A drawbar through the hollow spindle pulls the tool holders into their taper, and your part is the end that the operator turns with a spanner. Zero is the spindle's upper end face, which is 48 mm across its splines and has a 26 mm bore. From there the bar's end, 20.03 mm in diameter, rises 40 mm above a shoulder of 25 mm. Your part turns the bar both ways and rests on the spindle's face while the bar is under tension. The spanner gives up to 75 N m; on the bar's M24 thread that makes 75 / (0.2 x 0.024) = 16 kN of pull. When the quill is fed down, the end sinks into a sleeve of 50 mm bore that turns with it. With the quill up, a cover closes 57 mm above zero. We need 150 a year.

The head has to pass on torque and 16 kN of pull, yet fit a 50 mm bore. Its collar is 44 mm wide and 12 mm thick: it covers the spindle's 26 mm bore, rests on the ring round it, and keeps 3 mm of clearance in the sleeve.

Above the collar a hexagon of 30 mm across flats takes a common spanner. It ends level with the bar at 40 mm, well under the cover.

The bar's pull would draw it down out of a plain press fit. An 8 mm pin therefore crosses head and bar, 24 mm up, and ends flush with two flats. From the pull alone it sees 16 kN / (2 x 50 mm2) = 160 N/mm2 in shear. A soft pin can yield at that, so it must be a hardened dowel pin. The walls there are 5 mm thick and bear 8 kN / (8 x 5) = 200 N/mm2, which is why the head is made of 42CrMo4.

It is turned and reamed, then the hexagon is milled. The pin's hole is drilled and reamed to 8 H7 through head and bar together, once the head is pressed on, so that the pin sits tight in both. Blackening is enough under the cover.

CAD program (OpenSCAD, mm):

```openscad
// Drawbar head.

$fn = 96;
eps = 0.01;

DRAWBAR_HEAD = 40;
DRAWBAR_PIN = [0, -15, 24];

flange_d = 44;
flange_h = 12;
edge = 1.5;
flats = 30;
bore_d = 20;
pin_d = 8;

// A disc with both ends chamfered.
module chamfered_disc(d, h, edge) {
    rotate_extrude()
        polygon([
            [0, 0], [d / 2 - edge, 0], [d / 2, edge],
            [d / 2, h - edge], [d / 2 - edge, h], [0, h]
        ]);
}

// A hexagonal prism with corners on the x axis.
module hexagon(flats, h) {
    cylinder(d = flats / cos(30), h = h, $fn = 6);
}

difference() {
    union() {
        chamfered_disc(flange_d, flange_h, edge);
        translate([0, 0, flange_h - eps])
            hexagon(flats, DRAWBAR_HEAD - flange_h + eps);
    }
    translate([0, 0, -eps])
        cylinder(d = bore_d, h = DRAWBAR_HEAD + 2 * eps);
    translate(DRAWBAR_PIN)
        rotate([-90, 0, 0])
            translate([0, 0, -eps])
                cylinder(d = pin_d, h = flats + 2 * eps);
}
```
